Hot propane must get from a chiller's compressor to its condenser. Please route and size the pipe.

Datum: the bottom of the condenser's socket; x points toward the cabinet's middle, y to the rear, z up. This socket is aluminium and opens to the rear. The compressor's socket has its bottom at (39, 175, −176) and also opens to the rear. Both take 8 mm tube, 10 mm deep, and are brazed.

Around the route:

- side panel at x = −23
- fan shroud at x = 10, as far back as y = 22
- the cold bath's foam, above z = −5 and behind y = 49
- a cold pipe in foam of 20 mm outside diameter along x = 3, z = −186, behind y = 90
- compressor body beyond x = 45

The compressor rocks on rubber mounts. Working pressure reaches 21 bar, and the pipe must hold three times that. One per machine, 2,000 a year.

Soft copper tube, 8 x 0.8 mm, fits both sockets, bends easily and brazes well to the compressor. At 63 bar its wall sees 6.3 x 3.2 / 0.8 = 25 MPa, far below copper's strength.

The condenser's aluminium socket needs more care. Copper and aluminium melt together at 548 °C, below the heat of common copper brazing, and damp corrodes the aluminium where they meet. A leak here lets out propane. Braze this joint below 500 °C with zinc-aluminium filler and a non-corrosive flux, test it for leaks while it is still bare, then seal it under adhesive-lined heat-shrink sleeve rated for 125 °C, slipped on the pipe beforehand.

The bath's foam blocks the direct way to the rear. The pipe therefore leaves the condenser, drops 61 mm in front of the foam, and only then runs back beneath it. Past the compressor's socket it slopes down and inward, then turns forward into the socket.

That detour also gives flexibility. The 188 mm run and the 121 mm sloping leg lie at right angles, so they can bend and twist as the compressor rocks, which spares the brazed joints.

All four bends are 90° at 20 mm radius, 2.5 times the diameter, so one bending tool makes them. At least 17 mm stays straight at each end, more than the 10 mm that enters the socket.

The part in build123d (millimetres):

```python
"""Discharge line, in the cabinet's coordinates: the brief's datum lies at (-131, 75, 251), and the axes point the same ways."""

from build123d import *

COIL_R = 92
CONDENSER_Y = 56
CONDENSER_Z = 162
HEADER_X = 131
HEADER_D = 32
STUB_Z = 89
POT_STUB_Y = 235
DISCHARGE_Z = 75
LINE_D = 8
LINE_WALL = 0.8
LINE_R = 20
POT_STUB_L = 15
STUB_Y = CONDENSER_Y + HEADER_D / 2 + 3
DISCHARGE_LINE = [(-HEADER_X, STUB_Y, CONDENSER_Z + STUB_Z), (-HEADER_X, 112, CONDENSER_Z + STUB_Z), (-HEADER_X, 112, 190),
                  (-HEADER_X, 300, 190), (-COIL_R, 300, DISCHARGE_Z), (-COIL_R, POT_STUB_Y + POT_STUB_L, DISCHARGE_Z)]
CUT = Mode.SUBTRACT
corners = DISCHARGE_LINE
d = LINE_D
wall = LINE_WALL
radius = LINE_R

with BuildPart() as tube:
    with BuildLine() as path:
        FilletPolyline(*corners, radius=radius)
    with BuildSketch(Plane(corners[0], z_dir=Vector(corners[1]) - Vector(corners[0]))):
        Circle(d / 2)
        Circle(d / 2 - wall, mode=CUT)
    sweep(path=path.line)

result = tube.part
```
